A window robot's suction fan draws air through a perforated floor. We need the plate between floor and impeller that leads the air into the impeller's eye and keeps it from leaking back round the outside. The fan builds 2.2 kPa.

Heights are above the glass, radii from the fan's axis. The floor lies at 4.8, with holes out to radius 31.2. A foam ring on it, 2 mm thick, radius 32.3 to 35.6, should be squeezed to 1.4. The chamber's bore has a radius of 35.9.

The impeller turns at 20,000 rpm. Its neck has an outer radius of 13.4 and starts at height 9.5; its disc starts at 11.3. Four legs of the motor bracket, 3 mm thick on a radius of 34.25, come down to height 10.6 and hold your part in place.

Moist air passes through. 50,000 a year.

Both ends are set: legs above, foam below. A shallow upturned dish joins them, and it needs no fastening of its own.

The plate is 1.6 mm thick, with its top at 10.6 mm under the legs. A rim 2 mm thick goes down to 6.2 mm and squeezes the foam to 1.4 mm. Plate and floor are then 4.2 mm apart, and air from the outer holes can flow inward to the eye.

The central hole has a radius of 14 mm. That leaves 0.6 mm round the impeller's neck, narrow enough to limit the leak and wide enough for the play of a moulded part. The plate also stays 0.7 mm below the spinning disc.

The outer radius is 35.7 mm, a loose fit that still centres the hole, with a chamfer at the foot for easy entry. Loads are small, so ABS serves. The mould parts at the flat top face.

The part in FreeCAD (millimetres):

```python
"""Fan inlet."""

import FreeCAD as App
import Part
from FreeCAD import Vector

WALL, INNER_WALL, THIN_WALL = 2.0, 1.8, 1.6  # thickness of the rim, of the floor below it, and of the plate
FOAM_FITTED = 1.4
LEAD_IN = 0.3
BASE_Z = 3.0
FLOOR_Z = BASE_Z + INNER_WALL
CHAMBER_R = 35.9
INLET_Z = 9.0
EYE_R = 12.0
INLET_GAP = 0.6
DISC_T = 1.4


def turned(profile):
    """A solid of revolution about z from (radius, z) corners."""
    corners = [Vector(r, 0, z) for r, z in profile]
    face = Part.Face(Part.makePolygon(corners + corners[:1]))
    return face.revolve(Vector(0, 0, 0), Vector(0, 0, 1), 360)


outside, foot, top, eye = CHAMBER_R - 0.2, FLOOR_Z + FOAM_FITTED, INLET_Z + THIN_WALL, EYE_R + DISC_T + INLET_GAP

result = turned([(eye + LEAD_IN, INLET_Z), (outside - WALL, INLET_Z), (outside - WALL + 0.05, foot), (outside - LEAD_IN, foot), (outside - 0.05, foot + LEAD_IN), (outside, top), (eye, top), (eye, INLET_Z + LEAD_IN)])
Part.show(result)
```
